The lifting arm of an air-balanced manipulator is a square steel tube, and air hoses run inside it. Each end needs closing, with a way through for the hoses.

- Tube: 100 × 100 × 6 mm, outer corner radius 12; the end is sawn square.
- A pivot boss up to 50 mm across passes through the tube on its centre line, 45 mm in from the end. The hoses must go beneath it.
- Hoses: one of 8 mm, one of 6, two of 4, pulled through after painting and flexing slightly as the arm moves through 55°.
- Stock push-fit grommets: 15 bore for a 20 hole in 1.5 mm sheet, or 20 bore for a 25 hole in a 4 mm wall.
- No structural load beyond knocks.
- Painted with the arm; 80 a year.

Closing a 6 mm tube calls for a plate that can be welded round its edge without burning away, so I take the 4 mm wall and the larger grommet. Its 20 mm bore also leaves room to thread four hoses one after another.

The plate is laser-cut from S355, which welds readily, and follows the tube's outside: 100 × 100 mm with 12 mm corners. It needs no machining.

The only real choice is where the hole goes. Under a 50 mm boss the free space runs from 25 to 44 mm below the tube's centre. I put the 25 mm hole 30 mm below centre. Its lower edge is then at 42.5, just inside the tube's wall, and the hoses lie in the lower part of the bore and pass under the boss.

CAD program (FreeCAD, mm):

```python
"""Arm cap."""

import FreeCAD as App
import Part
from FreeCAD import Vector

ARM_BOX = (100, 100, 6)
ARM_PORT = -30
LARGE_GROMMET = (25, 4)


def hole(shape, d, depth, point):
    return shape.cut(Part.makeCylinder(d / 2, depth, Vector(*point)))


def plate(wide, high, thick, radius=4):
    box = Part.makeBox(wide, high, thick, Vector(-wide / 2, -high / 2, 0))
    corners = [e for e in box.Edges if e.BoundBox.ZLength > thick / 2]
    return box.makeFillet(radius, corners)


part = plate(*ARM_BOX[:2], LARGE_GROMMET[1], 2 * ARM_BOX[2])
part = hole(part, *LARGE_GROMMET, (0, ARM_PORT, 0))

result = part
Part.show(result)
```
